A servo motor hangs from its machine by this part, which also carries the loaded shaft bearing. Heights count from the mounting face, positive toward the machine.

1. Machine: 95 mm bore, 3 mm deep, possibly sharp-edged; four 10 mm holes on a 115 mm circle at 45°.
2. Bearing 20 x 52 x 15, from -24 to -9. It carries 800 N radially and 80 N forward, and must be held both ways.
3. A 20 x 52 x 7 shaft seal may be added from the front later.
4. Motor shell: face at -10.2, 87 mm bore, M4 threads at (±44, ±26) and (±26, ±44). The joint must be sealed.
5. The potted winding begins at -29.5.
6. The bell runs at up to 100 °C.
7. Width available: 110 mm.

Yearly need: 6,000.

At 6,000 a year a die casting in A380 pays, with only the fits, faces and holes machined.

The flange is 98.3 mm square and 10.2 mm thick. Its 95 mm pilot stands 2.7 mm high, and an undercut at the root lets a sharp-edged bore lie flat.

The bearing enters from the front through a 52.02 mm seat that later takes the seal. It rests on a shoulder left by the 45 mm hub bore, and a groove with a 15° flank takes a bevelled circlip that removes end play. The bearing seat is 0.015 mm tight, but at 100 °C aluminium opens about 0.04 mm more than steel. A groove in the seat therefore holds an O-ring against creep.

Eight edge pockets sink the M4 heads 1.8 mm below the mounting face and leave 4.4 mm under them. Four ribs 17 mm wide tie the bearing boss to the pilot ring. The hub ends at -27, 2.5 mm short of the winding.

CAD program (build123d, mm):

```python
"""Front end bell."""

from functools import cache
from math import cos, radians, sin, tan
from build123d import *

FLANGE, FLANGE_T, FLANGE_R = 98.3, 10.2, 7.5
BOLT_CIRCLE, BOLT_HOLE = 115, 10
PILOT_D, PILOT_H, PILOT_BORE = 95, 2.7, 84
UNDERCUT, UNDERCUT_L = 0.25, 0.7  # at the pilot's root, so that a sharp-edged mate lies flat
BOSS_D, SEAL_D, SEAL_PLAY = 60, 52, 0.02  # H8 seat of the optional 20 x 52 x 7 shaft seal; the bearing goes in through it, so it runs down to the circlip without a ledge
RECESS_Z = -7
RIB_W, RIB_LOW, RIB_HIGH, RIB_ROUND = 17, -0.3, 1.7, 0.6
EJECTOR_D, EJECTOR_AT, EJECTOR_Z = 7, 36.5, 0.1  # a flat ejector pad on each rib
RIB_CORES = [(34.9, (7.2, 12), -3.3), (47.7, (5, 11), -3)]  # radius, size and floor of the hollows behind ribs and ears
POCKET_Z, POCKET_R, POCKET_MOUTH, POCKET_BLEND = -5.8, 3.8, 16.3, 1.5
NOTCH_R, NOTCH_W, NOTCH_ANGLE, NOTCH_Z = 45.1, 13.5, 30.5, 0.8
HUB_D, HUB_Z, HUB_BORE = 60, -27, 45
STOCK, DRAFT, CORE_DRAFT = 0.5, 1.5, 3  # machining stock, outer and inner draft of the die castings
PORT_FAR, PORT_NEAR = 44, 26  # places of the M4 screws, in the edge pockets
FRONT_SEAT = 87
SPIGOT_L = 7
SPIGOT_WALL = 3.5
SPIGOT_PLAY = 0.06
CORNER_R = 0.5
M4_CLEAR = 4.5
GROOVE_W = 2.1
GROOVE_DEPTH = 1.15
GROOVE_AT = 2.2
FRONT_BEARING, FRONT_BEARING_Z = (20, 52, 15, 30.4), -24  # 6304, locked both ways
FIXED_FIT = 0.015
CREEP_DEPTH, FRONT_CREEP_AT = 1.3, 3  # an O-ring of 1.5 mm cord in the bearing seat, squeezed 13%, keeps the outer ring from creeping in the warm aluminium
BORE_CLIP_T = 2
BORE_CLIP_GROOVE = 56
BORE_CLIP_BEVEL = 15
BORE_CLIP_FREE = 0.15
UP = (Align.CENTER, Align.CENTER, Align.MIN)
DOWN = (Align.CENTER, Align.CENTER, Align.MAX)


def polar(r, angle):
    return r * cos(radians(angle)), r * sin(radians(angle))


def corners(x, y):
    return [(x, y), (-x, y), (-x, -y), (x, -y)]


def outline(points, plane=Plane.XY):
    """A sketch through corners (x, y) or (x, y, radius)."""
    with BuildSketch(plane) as sketch:
        Polygon(*[p[:2] for p in points], align=None)
        for p in points:
            if len(p) > 2:
                fillet(sketch.vertices().sort_by_distance((p[0], p[1], 0))[0], p[2])
    return sketch.sketch


def half_section(points):
    """A sketch of corners (r, z) to revolve about z."""
    return outline(points, Plane.XZ)


def drafted(depth, angle=CORE_DRAFT):
    return abs(depth) * tan(radians(angle))


PORTS = corners(PORT_FAR, PORT_NEAR) + corners(PORT_NEAR, PORT_FAR)
BOLTS = [polar(BOLT_CIRCLE / 2, 45 + 90 * k) for k in range(4)]


def spigot_contour(seat, face, way, length, rim):
    """A centring spigot that stands on the joint face, from its bore over its lead-in to the rim of that face."""
    r, end = (seat - SPIGOT_PLAY) / 2, face + way * length
    return [(r - SPIGOT_WALL - 1, end), (r - 0.5, end), (r, end - way * 1), (r, face, CORNER_R), (rim, face)]


def ring_groove(seat, face, way):
    """Root radius and the two flanks of a spigot's O-ring groove."""
    return seat / 2 - GROOVE_DEPTH, *sorted((face + way * GROOVE_AT, face + way * (GROOVE_AT + GROOVE_W)))


def groove_section(root, z0, z1, out):
    return half_section([(root, z0), (root + out, z0), (root + out, z1), (root, z1)])


RIM = 68  # past the corners of flange and housing
BEARING_FACE, FIXED_SEAT, SEAL_SEAT = FRONT_BEARING_Z + FRONT_BEARING[2], (FRONT_BEARING[1] - FIXED_FIT) / 2, (SEAL_D + SEAL_PLAY) / 2
FRONT_FACE = [(SEAL_D / 2 - 2, PILOT_H), (PILOT_D / 2 - 0.4, PILOT_H), (PILOT_D / 2, PILOT_H - 0.4), (PILOT_D / 2, UNDERCUT_L + UNDERCUT), (PILOT_D / 2 - UNDERCUT, 1.5 * UNDERCUT), (PILOT_D / 2 - UNDERCUT, 0, UNDERCUT), (RIM, 0)]
FRONT_BORE = [(SEAL_SEAT + 0.5, PILOT_H), (SEAL_SEAT, PILOT_H - 0.8), (SEAL_SEAT, BEARING_FACE + BORE_CLIP_T / 2), (FIXED_SEAT, BEARING_FACE),
              (FIXED_SEAT, FRONT_BEARING_Z, CORNER_R), (HUB_BORE / 2, FRONT_BEARING_Z), (HUB_BORE / 2, HUB_Z - 1)]
FRONT_SPIGOT, FRONT_GROOVE = spigot_contour(FRONT_SEAT, -FLANGE_T, -1, SPIGOT_L, RIM), ring_groove(FRONT_SEAT, -FLANGE_T, -1)
CLIP_FLANK = [(r, BEARING_FACE + BORE_CLIP_T - (r - FIXED_SEAT) * tan(radians(BORE_CLIP_BEVEL))) for r in (FIXED_SEAT - 1, BORE_CLIP_GROOVE / 2)]
CLIP_GROOVE = CLIP_FLANK + [(r, BEARING_FACE - BORE_CLIP_FREE) for r, _ in CLIP_FLANK[::-1]]
FRONT_CREEP_GROOVE = (FRONT_BEARING[1] / 2 + CREEP_DEPTH, FRONT_BEARING_Z + FRONT_CREEP_AT, FRONT_BEARING_Z + FRONT_CREEP_AT + GROOVE_W)


@cache
def cored_pocket(size, depth, draft):
    """The steel that forms a hollow, standing on z = 0."""
    with BuildPart() as core:
        for z in (0, depth):
            with BuildSketch(Plane.XY.offset(z)):
                RectangleRounded(*(v - 2 * drafted(z, draft) for v in size), 2 - drafted(z, draft))
        loft(ruled=True)
        fillet(core.faces().sort_by(Axis.Z)[-1].edges(), 0.8)
    return core.part


def roots(part, z, r_from, r_to):
    """The circular edges at height z between two radii."""
    return part.edges().filter_by(GeomType.CIRCLE).filter_by(lambda e: e.is_closed and abs(e.arc_center.Z - z) < 0.01 and r_from < e.radius < r_to)


def facing_back(z):
    return Plane((0, 0, z), x_dir=(1, 0, 0), z_dir=(0, 0, -1))


def screw_pockets(z):
    """Mouths of the eight edge pockets, which open along the pilot ring."""
    r = POCKET_R + drafted(z - POCKET_Z)
    out, top = FLANGE / 2 + 2, PORT_NEAR + r + 0.5
    pocket = [(out, top), (PORT_FAR - r, top, POCKET_R), (PORT_FAR - r, PORT_NEAR - 1.7, POCKET_R), (out, POCKET_MOUTH - 3)]
    with BuildSketch(facing_back(z)) as pockets:
        with PolarLocations(0, 4):
            add(outline(pocket))
        mirror(about=Plane.XZ)
    return pockets.sketch


def rib_cores():
    """The hollows behind the four ribs and the roots of the ears."""
    back = -FLANGE_T - STOCK
    return [Rot(Z=45 + 90 * k) * Pos(r, 0, back) * cored_pocket(size, floor - back, CORE_DRAFT) for r, size, floor in RIB_CORES for k in range(4)]


@cache
def front_bell_casting():
    back, top, depth = -FLANGE_T - STOCK, PILOT_H + STOCK, PILOT_H - RECESS_Z
    spigot, spigot_end = FRONT_SEAT / 2, back - SPIGOT_L
    with BuildPart() as ribs:
        with BuildSketch(Plane.XY.offset(RECESS_Z - 1)):
            with PolarLocations((BOSS_D + PILOT_BORE) / 4, 4, 45):
                Rectangle(24, RIB_W + 2 * drafted(depth))
        extrude(amount=depth + 1, taper=CORE_DRAFT)
        revolve(half_section([(BOSS_D / 2 - 1, RECESS_Z - 1), (PILOT_BORE / 2 + 1, RECESS_Z - 1), (PILOT_BORE / 2 + 1, RIB_HIGH), (BOSS_D / 2 - 1, RIB_LOW)]), Axis.Z, mode=Mode.INTERSECT)
    with BuildPart() as bell:
        with BuildSketch(Plane.XY.offset(back)):
            RectangleRounded(FLANGE, FLANGE, FLANGE_R)
        extrude(amount=STOCK - back, taper=1)
        # pilot ring in front, spigot and bearing hub behind
        revolve(half_section([(0, 0), (PILOT_D / 2 + STOCK + drafted(top), 0), (PILOT_D / 2 + STOCK, top), (0, top)]), Axis.Z)
        revolve(half_section([(spigot - SPIGOT_WALL - drafted(SPIGOT_L), back), (spigot + STOCK + drafted(SPIGOT_L, DRAFT), back), (spigot + STOCK, spigot_end), (spigot - SPIGOT_WALL, spigot_end)]), Axis.Z)
        revolve(half_section([(0, back), (HUB_D / 2 + drafted(back - HUB_Z, DRAFT), back), (HUB_D / 2, HUB_Z, 1), (0, HUB_Z)]), Axis.Z)
        fillet(roots(bell, back, HUB_D / 2, RIM), 0.8)
        fillet(roots(bell, STOCK, PILOT_D / 2, RIM), 0.6)
        # recess with four broad ribs
        revolve(half_section([(BOSS_D / 2, top), (BOSS_D / 2 + drafted(depth), RECESS_Z, 1), (PILOT_BORE / 2 - drafted(depth), RECESS_Z, 1), (PILOT_BORE / 2, top)]), Axis.Z, mode=Mode.SUBTRACT)
        add(ribs.part)
        fillet(bell.edges(Select.NEW), RIB_ROUND)
        with Locations((0, 0, EJECTOR_Z)), PolarLocations(EJECTOR_AT, 4, 45):
            Cone(EJECTOR_D / 2, EJECTOR_D / 2 + drafted(RIB_HIGH, 2 * CORE_DRAFT), RIB_HIGH, align=UP, mode=Mode.SUBTRACT)
        add(rib_cores(), mode=Mode.SUBTRACT)
        # cored bore and bolt holes
        seat, lip = FRONT_BEARING[1] / 2 - 0.3, HUB_BORE / 2 - 0.4
        revolve(half_section([(0, top), (seat, top), (seat - 0.5, FRONT_BEARING_Z + STOCK, 0.8), (lip, FRONT_BEARING_Z + STOCK), (lip - 0.2, HUB_Z), (0, HUB_Z)]), Axis.Z, mode=Mode.SUBTRACT)
        with Locations(*[(x, y, back) for x, y in BOLTS]):
            Cone(BOLT_HOLE / 2 - 0.8, BOLT_HOLE / 2 - 0.3, STOCK - back, align=UP, mode=Mode.SUBTRACT)
        # screw pockets, and their notches in the pilot ring
        extrude(screw_pockets(top), top - POCKET_Z, taper=CORE_DRAFT, mode=Mode.SUBTRACT)
        fillet(bell.edges(Select.NEW).filter_by(lambda e: e.bounding_box().size.Z > -POCKET_Z and max(abs(e.center().X), abs(e.center().Y)) > FLANGE / 2 - 1), POCKET_BLEND)
        with BuildSketch(facing_back(top)):
            for angle in (NOTCH_ANGLE, -NOTCH_ANGLE):
                with PolarLocations(NOTCH_R + 3, 4, angle):
                    RectangleRounded(6, NOTCH_W, 1)
        extrude(amount=top - NOTCH_Z, taper=2 * CORE_DRAFT, mode=Mode.SUBTRACT)
    return bell.part


with BuildPart() as bell:
    add(front_bell_casting())
    revolve(half_section(FRONT_FACE + [(RIM, PILOT_H + 2), (FRONT_FACE[0][0], PILOT_H + 2)]), Axis.Z, mode=Mode.SUBTRACT)
    revolve(half_section(FRONT_BORE + [(0, HUB_Z - 1), (0, PILOT_H)]), Axis.Z, mode=Mode.SUBTRACT)
    revolve(half_section(CLIP_GROOVE), Axis.Z, mode=Mode.SUBTRACT)
    revolve(groove_section(*FRONT_CREEP_GROOVE, -2), Axis.Z, mode=Mode.SUBTRACT)
    revolve(half_section(FRONT_SPIGOT + [(RIM, HUB_Z), (FRONT_SPIGOT[0][0], HUB_Z)]), Axis.Z, mode=Mode.SUBTRACT)
    revolve(groove_section(*FRONT_GROOVE, 2), Axis.Z, mode=Mode.SUBTRACT)
    with Locations(*BOLTS):
        Hole(BOLT_HOLE / 2)
    with Locations(*[(x, y, POCKET_Z) for x, y in PORTS]):
        Cylinder(M4_CLEAR / 2, FLANGE_T, align=DOWN, mode=Mode.SUBTRACT)

result = bell.part
```
